A cheap, disposable tissue box needs 10,000,000 hinged covers a year. Each must latch by hand, open at least 90 degrees and come off unbroken. Sizes in mm from the hinge axis's middle, lid shut, y rearward, z up.

- Side walls: inner faces x ±13.25, outer ±14.25, rims at z 1.
- Sockets: R0.75 balls in those walls, on the axis, deepest at x ±13.60, entered from above.
- Front wall: y −2.1 at axis height; its ledge starts at y −2.2, z 1.
- Rear wall: y 29.3 to 30.1, top at z 0.5. It can bow inward slightly.
- Floor: top at z −4.2.
- Catch: a bar in that wall, underside at z −0.5, over an outside recess 3.8 wide and 0.8 deep. A pocket behind it fills x ±3.1 from y 26.3, up to z 0.9.
- Unlatching takes 5 to 20 N.
- No way out for the sample over 1.25 wide; 25% open.
- Formalin, ethanol, xylene, wax at 65 °C; must sink.

The cover has to bow at each latching and survive xylene and hot wax, which suits acetal, injection moulded with a 0.9 mm plate. Its 218 tapered pores are at most 1.1 mm wide at the narrow end.

Two wings carry domes that stand 0.6 mm out and reach x ±13.65, so their tips are nipped 0.05 mm a side and brake the lid. The front edge is a nose of 1.9 mm radius about the axis, which holds a gap of about 0.2 mm to the front wall as it turns. The lid's top meets the ledge at 104 degrees; pushing on levers the domes out.

Side flanges land on the rims. Two ribs drop inside the rear wall, 0.3 mm clear so that it can bow. Outside it hangs a hook 3.2 mm wide, whose barb overlaps the bar by 0.38 mm; its shoulder slopes 14 degrees, so that lifting the 17.6 mm wide tab frees it. The barb needs one lifter in the mould.

The model, in build123d:

```python
"""Lid, modelled shut about the middle of the hinge axis. REAR, CATCH_Z, PIVOT_Y and PIVOT_Z count from the middle of the box's underside."""

from math import radians, tan
from build123d import *

WIDTH = 28.5  # with LENGTH, the standard cassette footprint that base moulds, microtome clamps and printer hoppers take
SHEET, PLATE = 0.8, 0.9  # the box's rear wall; the lid's plate
DRAFT, SHUT_DRAFT = 0.6, 3  # on walls; on pore pins and where steel passes steel
EDGE_R = 0.3
PORE, PITCH, CROSS = 1.1, 1.85, 1.3  # square pores at their narrow end, and the solid cross between their four fields
COLUMNS, ROWS = 7, 8  # in each field
PIN_L = 1.5  # length of the square pins that form the pores
BOSS_D, BOSS_H, GATE_D = 2.9, 0.7, 0.8  # the dome lies opposite the gate
DIMPLE_D = 1.8
DIMPLE_DEPTH, PIP_DEPTH = 0.25, 0.1  # the gate's pip ends below the face
MARK_D, MARK_DEPTH, CROSS_MARK = 1.2, 0.05, 9.3  # ejector marks
LENGTH = 40
HEIGHT = 6
WALL = 1
CATCH_Z = 4.5
PIVOT_Y = -10.1
PIVOT_DROP = 1  # below the rim
DOME_R, DOME_H = 0.7, 0.6
PLAY = 0.2  # a side, between the skirts and finger and the walls
LID_GRID_Y, FLANGE_Y, OVERHANG, LID_R = 13.9, 2.75, 0.4, 1
TAB_W, TAB_OUT, TAB_R = 17.6, 3.5, 3
SKIRT_T, SKIRT_H = 0.6, 0.85  # so thin a skirt would not fill to 1 deep
WING_T, WING_REAR = 1, 1.9
WING_H, WING_FOOT, WING_R, WING_BLEND = 3.8, (0.2, 1.5), 0.7, 2.2  # the wings' side view
RIB_T = 0.85  # 0.6 would not fill; the last row of pores is shorter for it
RIB_H, RIB_GAP, RIB_R, RIB_LEAD = 2, 6.4, 1.2, 0.35
RIB_PLAY = 0.3  # the ribs stay clear of the rear wall while the barb bows it toward them
HOOK_W, HOOK_H, HOOK_ROOT, HOOK_TIP = 3.2, 3, 1.2, 0.5
BARB, BARB_SLOPE, BARB_LAND, BARB_PLAY = 0.6, 0.15, 0.35, 0.05
TAB_MARK, TAB_MARK_D, NOSE_MARK_Y, HOOK_MARK_L = (7.3, 31.8), 1.8, 0.8, 3
REAR, INSIDE, PIVOT_Z = LENGTH / 2, WIDTH / 2 - WALL, HEIGHT - PIVOT_DROP
FOOT = HEIGHT * tan(radians(DRAFT))  # what the draft adds over the full height
PORE_MOUTH = PORE + 2 * PIN_L * tan(radians(SHUT_DRAFT))
SKIRT_X = INSIDE - PLAY
SPAN_X = SKIRT_X + DOME_H
UNDER, TOP = PIVOT_DROP, PIVOT_DROP + PLATE  # faces of the lid's plate, and radii of its nose
LID_REAR = REAR + OVERHANG - PIVOT_Y
RIB_REAR, HOOK_Y, BARB_Z = REAR - SHEET - RIB_PLAY - PIVOT_Y, REAR + PLAY - PIVOT_Y, CATCH_Z - BARB_PLAY - PIVOT_Z
FROM_FRONT, FROM_REAR = (Align.CENTER, Align.MIN), (Align.CENTER, Align.MAX)


def level(z):
    return Plane.XY.offset(z)


def both_sides(x, y):
    return [(-x, y), (x, y)]


def extrude_drafted(amount, angle=DRAFT, mode=Mode.ADD):
    """Extrudes the open sketch along z, its sides closing in by the draft angle."""
    prisms = extrude(amount=amount, mode=Mode.PRIVATE)
    start = Plane(prisms.vertices().sort_by(Axis.Z, reverse=amount < 0)[0].center(), z_dir=(0, 0, amount))
    add([p.draft(p.faces() - p.faces().filter_by(Plane.XY), start, angle) for p in prisms.solids()], mode=mode)


def ejector_marks(z, places, d=MARK_D):
    with Locations([(x, y, z) for x, y in places]):
        Cylinder(d / 2, 2 * MARK_DEPTH, mode=Mode.SUBTRACT)


def pore_places(centre_y, skip=()):
    """Four fields round the cross. skip: (column, row), counted from the cross, rows negative toward the front."""
    first = (CROSS + PORE) / 2 - PITCH
    return [place for i in range(1, COLUMNS + 1) for j in range(1, ROWS + 1) for way in (-1, 1) if (i, way * j) not in skip
            for place in both_sides(first + i * PITCH, centre_y + way * (first + j * PITCH))]


def gate_boss(thick):
    """A dome on a disc, which stands on z = 0."""
    with BuildPart() as boss:
        with BuildSketch(Plane.XZ):
            with BuildLine():
                Polyline((0, thick + BOSS_H), (0, 0), (BOSS_D / 2, 0), (BOSS_D / 2, thick))
                TangentArc((0, thick + BOSS_H), (BOSS_D / 2, thick), tangent=(1, 0))
            make_face()
        revolve(axis=Axis.Z)
    return boss.part


def gate_dimple():
    """The hollow round the gate's pip, sunk into a face at z = 0."""
    with BuildPart() as dimple:
        with BuildSketch(Plane.XZ):
            Polygon((0, 0), (DIMPLE_D / 2, 0), (DIMPLE_D / 2 - DIMPLE_DEPTH, DIMPLE_DEPTH), (GATE_D / 2 + PIP_DEPTH, DIMPLE_DEPTH),
                    (GATE_D / 2, PIP_DEPTH), (0, PIP_DEPTH), align=None)
        revolve(axis=Axis.Z)
    return dimple.part


def ball_ends(r, span):
    """Two half balls on the x axis, whose tips lie at -span and +span."""
    with BuildPart() as balls:
        with BuildSketch():
            with Locations(both_sides(span - r, 0)):
                Circle(r)
            Rectangle(2 * (span - r), 2 * r, mode=Mode.SUBTRACT)
            split(bisect_by=Plane.XZ)
        revolve(axis=Axis.X)
    return balls.part


def drafted_band(width):
    """The room under the lid's plate that gives a feature its width at the root, and its draft."""
    with BuildPart() as band:
        with BuildSketch(level(UNDER)):
            Rectangle(width, 2 * LENGTH)
        extrude_drafted(-HEIGHT)
    return band.part


skirt_z, wing_z, rib_z, hook_z, pad_z = (UNDER - h for h in (SKIRT_H, WING_H, RIB_H, HOOK_H, MARK_DEPTH))
rib_front, barb_y, barb_z = RIB_REAR - RIB_T, HOOK_Y - BARB, BARB_Z - BARB_SLOPE
gate_place = Pos(0, LID_GRID_Y, TOP) * Rot(X=180)

with BuildPart() as skirts:  # with their wings: the side view, less the room between them
    with BuildSketch(Plane.YZ) as side:
        Polygon((-TOP, 0), *[(y, wing_z) for y in WING_FOOT], (WING_REAR, skirt_z),
                (RIB_REAR - RIB_T / 2, skirt_z), (RIB_REAR - RIB_T / 2, UNDER), (-UNDER, UNDER), align=None)
        fillet(side.vertices().group_by(Axis.Y)[0], WING_R)
        fillet(side.vertices().sort_by_distance((WING_REAR, skirt_z))[0], WING_BLEND)
    extrude(amount=WIDTH, both=True)
    with BuildSketch(level(wing_z)):
        for y, thick in ((-2 * TOP, WING_T), (FLANGE_Y, SKIRT_T)):
            with Locations((0, y)):
                Rectangle(2 * (SKIRT_X - thick + FOOT / 2), LENGTH, align=FROM_FRONT)
    extrude_drafted(WING_H, mode=Mode.SUBTRACT)
    add(drafted_band(2 * SKIRT_X), mode=Mode.INTERSECT)

with BuildPart() as rib:  # passes inside the rear wall, with a lead-in at its back
    with BuildSketch(Plane.YZ):
        Polygon((rib_front, UNDER), (rib_front + FOOT / 3, rib_z), (RIB_REAR - RIB_LEAD, rib_z),
                (RIB_REAR - FOOT / 4, rib_z + RIB_LEAD), (RIB_REAR, UNDER), align=None)
    extrude(amount=WIDTH)
    with BuildSketch(Plane.XZ) as face:
        Polygon((RIB_GAP / 2, UNDER), (RIB_GAP / 2 + FOOT / 2, rib_z), (SKIRT_X - FOOT * RIB_H / HEIGHT, rib_z), (SKIRT_X, UNDER), align=None)
        fillet(face.vertices().sort_by_distance((0, rib_z))[0], RIB_R)
    extrude(amount=-LENGTH, mode=Mode.INTERSECT)

with BuildPart() as finger:  # the barb's ramp leads over the catch bar, and its shoulder lies under it; before it lies a tool mark
    with BuildSketch(Plane.YZ):
        with BuildLine():
            Polyline((HOOK_Y + HOOK_ROOT, UNDER), (HOOK_Y - HOOK_MARK_L, UNDER), (HOOK_Y - HOOK_MARK_L, pad_z), (HOOK_Y, pad_z), (HOOK_Y, BARB_Z),
                     (barb_y, barb_z), (barb_y, barb_z - BARB_LAND), (HOOK_Y, hook_z), (HOOK_Y + HOOK_TIP, hook_z))
            TangentArc((HOOK_Y + HOOK_ROOT, UNDER), (HOOK_Y + HOOK_TIP, hook_z), tangent=(-FOOT, -HEIGHT))
        make_face()
    extrude(amount=HOOK_W, both=True)
    add(drafted_band(HOOK_W), mode=Mode.INTERSECT)

with BuildPart() as lid:
    # Plate, flanges and tab
    with BuildSketch(level(UNDER)) as plate:
        with Locations((0, LID_REAR)):
            Rectangle(WIDTH, LID_REAR, align=FROM_REAR)
            Rectangle(TAB_W, TAB_OUT, align=FROM_FRONT)
        fillet(plate.vertices().group_by(Axis.Y)[-1], TAB_R)
        fillet([v for v in plate.vertices() if abs(v.X) > INSIDE and v.Y > LID_GRID_Y], LID_R)
    extrude_drafted(PLATE)
    fillet([e for e in lid.edges().group_by(Axis.Z)[-1] if e.center().Y > UNDER], EDGE_R)

    # Nose, curved about the pivot axis
    with BuildSketch(Plane.YZ):
        Circle(TOP)
        Circle(UNDER, mode=Mode.SUBTRACT)
        Rectangle(TOP, TOP, align=(Align.MAX, Align.MIN), mode=Mode.INTERSECT)
        with Locations((0, UNDER)):
            Rectangle(FLANGE_Y, PLATE, align=Align.MIN)
    extrude(amount=SKIRT_X, both=True)

    ejector_marks(UNDER, both_sides(CROSS_MARK, LID_GRID_Y) + [(0, NOSE_MARK_Y)])
    ejector_marks(UNDER, both_sides(*TAB_MARK), TAB_MARK_D)

    # Pores that widen toward the chamber; none at the finger and the wings
    with BuildSketch(level(TOP - PIN_L)):
        with Locations(pore_places(LID_GRID_Y, skip=[(1, ROWS), (COLUMNS, -ROWS), (COLUMNS, 1 - ROWS)])):
            Rectangle(PORE_MOUTH, PORE_MOUTH)
        with Locations((0, rib_front)):
            Rectangle(2 * (SKIRT_X - SKIRT_T + FOOT / 4), LENGTH, align=FROM_REAR, mode=Mode.INTERSECT)
    extrude_drafted(PIN_L, SHUT_DRAFT, Mode.SUBTRACT)
    add([skirts.part, rib.part, rib.part.mirror(Plane.YZ), finger.part, gate_place * gate_boss(PLATE)])

    # The flanges end before the wings, which are widest at the pivots
    with BuildSketch(), Locations(both_sides(SKIRT_X - FOOT * UNDER / HEIGHT + WALL, FLANGE_Y)):
        Rectangle(2 * WALL, HEIGHT, align=FROM_REAR)
    extrude_drafted(HEIGHT, -DRAFT, Mode.SUBTRACT)
    add(ball_ends(DOME_R, SPAN_X))
    add(gate_place * gate_dimple(), mode=Mode.SUBTRACT)

result = lid.part
```
